- Keeps a toy's battery box shut; a child opens it with a thumb.
- Datum: the box's outer side wall, with heights from its underside.
- The box parts at 18.5 mm. The catch belongs to the lower half and must hold the upper one.
- The upper half swings on a hinge along the opposite wall, its axis at height 18.5 and 36.65 mm behind the datum wall.
- Both rims are rolled into beads, which together stand 1.65 mm out from the wall between heights 16.4 and 20.6.
- Stud on the upper half: at height 26, 3 mm across, 0.9 proud, with a straight flank of 0.6 and a bevelled edge.
- The wall is flat from height 4 to 33.
- Inside are two cells, 190 g together.
- Painted together with the box; opened at each change of cells.
- 50,000 a year.

One strip can be hasp, spring and thumb piece at once. It is stamped from stainless spring steel 301, 0.25 mm thick and 10 wide.

The foot lies flat on the lower half. Above it the strip bulges 1.8 mm outward and clears the beads by 0.15 mm, then returns to the wall. A 3.6 mm eye drops over the 3 mm stud; the 0.3 mm all round takes up errors between the two halves. The rounded top leans outward by 25° as a lip, so that a thumb gets under it and the stud's bevel leads it on when the box closes. The lip's edge is only 0.25 mm thick, and a burr left on it by the stamping would cut a child's thumb, so the catch is tumbled until its edges are smooth, before it is welded on.

To open, the eye must rise 0.9 mm off the stud. The upper bead then bends the strip further, as it passes the place where the strip returns to the wall. The upper half has swung about 0.3 mm inward by then, so the bead pushes the strip out by about 1.3 mm, 10 mm above the start of the bulge. Held right up to the bulge, the strip would see 1.5 × 193,000 × 0.25 × 1.3/10² = about 940 MPa, and full-hard 301 yields near 965 MPa. So the spot weld sits lower, centred at height 7 and reaching no higher than 8, and the foot runs down to 5 to take it. That leaves 15.6 mm free to bend, which gives 1.5 × 193,000 × 0.25 × 1.3/15.6² = about 390 MPa and a force near 2.6 N. The strip bends most at the weld, whose heat softens about 3 mm of its width. The 7 mm that stay hard can carry the whole load at 390 × 10/7 = about 560 MPa. Full-hard 301 takes that stress repeatedly, and a child can manage the force.

CAD program (CadQuery, mm):

```python
"""Catch. A round-topped hasp, spot-welded at its foot and bulged over the beads; its eye snaps over the stud of the upper half, and the thumb lifts its lip.
It is tumbled until its edges are smooth, before it is welded on.

z is the height above the box's underside; y runs outward from the middle of the box, whose outer side wall lies at y = 18.
"""

import math
import cadquery as cq

BOX_W = 36
BOX_H = 37
SEAM_Z = BOX_H / 2
CATCH_W, CATCH_T, CATCH_Z, CATCH_HOLE = 10, 0.25, (5, 29.5), 3.6  # the foot takes a spot weld centred at height 7
CATCH_BULGE, CATCH_BULGE_H = 1.8, (5, 9.8)  # over the beads: how far it stands out, and its height at crest and foot
STUD_Z = 26
BEND_R = 1.2  # the inner radius
LIP, LIP_ANGLE = 3, 65

y, (foot, top), w, (crest, base) = (BOX_W + CATCH_T) / 2, CATCH_Z, CATCH_W / 2, CATCH_BULGE_H


def strip_side(s):
    """The (y, z) corners of the bent strip's side that lies s outward of its middle line."""
    bulge_shift = s * math.tan(math.atan2(CATCH_BULGE, (base - crest) / 2) / 2)
    lip_shift = s * math.tan(math.radians(90 - LIP_ANGLE) / 2)
    c, n = math.cos(math.radians(LIP_ANGLE)), math.sin(math.radians(LIP_ANGLE))
    return [
        (y + s, foot - 1),
        (y + s, SEAM_Z - base / 2 - bulge_shift),
        (y + CATCH_BULGE + s, SEAM_Z - crest / 2 - bulge_shift),
        (y + CATCH_BULGE + s, SEAM_Z + crest / 2 + bulge_shift),
        (y + s, SEAM_Z + base / 2 + bulge_shift),
        (y + s, top - lip_shift),
        (y + LIP * c + s * n, top + LIP * n - s * c),
    ]


def bends_at(*depths):
    """Picks the edges across the strip that lie at the given y, above its lower end."""
    return lambda e: e.Center().z > foot and any(abs(e.Center().y - d) < 1e-3 for d in depths)


inner, outer = y - CATCH_T / 2, y + CATCH_T / 2
strip = (
    cq.Workplane("YZ")
    .polyline(strip_side(CATCH_T / 2) + strip_side(-CATCH_T / 2)[::-1])
    .close()
    .extrude(10, both=True)
)
strip = strip.edges("|X").filter(bends_at(outer, inner + CATCH_BULGE)).fillet(BEND_R)
strip = strip.edges("|X").filter(bends_at(inner, outer + CATCH_BULGE)).fillet(BEND_R + CATCH_T)

outline = (
    cq.Workplane("XZ")
    .center(0, (foot + top + 2) / 2)
    .rect(CATCH_W, top + 2 - foot)
    .extrude(-30)
    .edges("|Y and >Z")
    .fillet(w - 0.5)
    .edges("|Y and <Z")
    .fillet(1.5)
)
eye = cq.Workplane("XZ").center(0, STUD_Z).circle(CATCH_HOLE / 2).extrude(-30)

result = strip.intersect(outline).cut(eye)
```
